- The leg between a rover's bogie pivot and its middle wheel's motor mount.
- Datum: the pivot axis. The mount's socket centre lies 150 mm away, down a slope of 33.6 degrees.
- At each end a printed socket, 20.3 mm in the bore, has its floor 20 mm and its mouth 44 mm from its own centre.
- M3 cross screws pass both sockets, 32 mm from their centres, level and parallel to each other. They set the wheel's angle while the bond hardens.
- The wheel pushes up with 106 N, 115 mm behind the pivot and 52 mm outboard of the leg. Sliding sideways adds 64 N outward at the ground, 188 mm below the pivot.
- Light and cheap; wet grass, 0 to 30 °C.
- Two a year.

A straight round leg between two bored sockets is a piece of pipe. PVC pipe of 20 mm with a 2.3 mm wall is cheap, doesn't rust and bonds well with epoxy.

The floors are 110 mm apart. Sawn to 109.6 mm, the pipe has 0.2 mm to spare at each end, so it never holds the sockets apart.

The worst place is the upper socket's mouth. There the two forces act 78 mm behind, 52 mm to the side and 164 mm below, and together bend the pipe by about 15,400 N mm. Over a section modulus of 509 mm³ that is 30 MPa. The twist raises it to about 35, against some 45 that PVC bears.

Two 3.2 mm cross holes lie 11.8 mm from the ends. They must be parallel, or the wheel would stand crooked, so both are drilled in one jig. They sit inside the sockets, away from the highest stress.

CAD program (build123d, mm):

```python
"""Middle pipe. z = 0 is its upper end, 20.2 mm from the pivot axis; z runs down the pipe toward the mount, and x lies level, along the cross screws."""

from build123d import *

X, Y, Z = Vector(1, 0, 0), Vector(0, 1, 0), Vector(0, 0, 1)
FIT = 0.2  # gap between each end of the pipe and its socket's floor
FRAME_LOW = 160
FRAME_TOP = 270
ROCKER = Vector(0, 203, (FRAME_LOW + FRAME_TOP) / 2)
KNUCKLE_WIDTH = 28
COLLAR = 2
BOGIE_INNER = Vector(180, ROCKER.Y, 188)
BOGIE = BOGIE_INNER + Y * (KNUCKLE_WIDTH + COLLAR)
FRONT_END, REAR_PIN = Vector(330, BOGIE.Y, BOGIE.Z), Vector(-235, 258, 174)  # where the pipes aim in the steering housings
KNEE = Vector(55, BOGIE.Y, 105)
PIPE, PIPE_WALL, PIPE_HOLE = 20, 2.3, 3.2
SOCKET_FLOOR = 20
SOCKET_SCREW = 32
PIPE_START = SOCKET_FLOOR + FIT
PIPES = {"Rear pipe": (ROCKER, REAR_PIN), "Rocker pipe": (ROCKER, BOGIE_INNER), "Front pipe": (BOGIE, FRONT_END), "Middle pipe": (BOGIE, KNEE)}


def stand(origin, z=Z, x=None):
    """The place whose z axis points along z."""
    return Location(Plane(origin=origin, z_dir=z, x_dir=x))


def rod(start, way, d, length, mode=Mode.ADD):
    with Locations(stand(start, way)):
        Cylinder(d / 2, length, align=(Align.CENTER, Align.CENTER, Align.MIN), mode=mode)


def hole(start, way, d, depth):
    rod(start, way, d, depth, Mode.SUBTRACT)


def pipe_length(pipe):
    start, end = PIPES[pipe]
    return (end - start).length - 2 * PIPE_START


def pipe_holes(pipe):
    end = SOCKET_SCREW - PIPE_START
    return (end, pipe_length(pipe) - end)


pipe = "Middle pipe"

with BuildPart() as piece:
    with BuildSketch():
        Circle(PIPE / 2)
        Circle(PIPE / 2 - PIPE_WALL, mode=Mode.SUBTRACT)
    extrude(amount=pipe_length(pipe))
    for z in pipe_holes(pipe):
        hole((-PIPE / 2, 0, z), X, PIPE_HOLE, PIPE)

result = piece.part
```
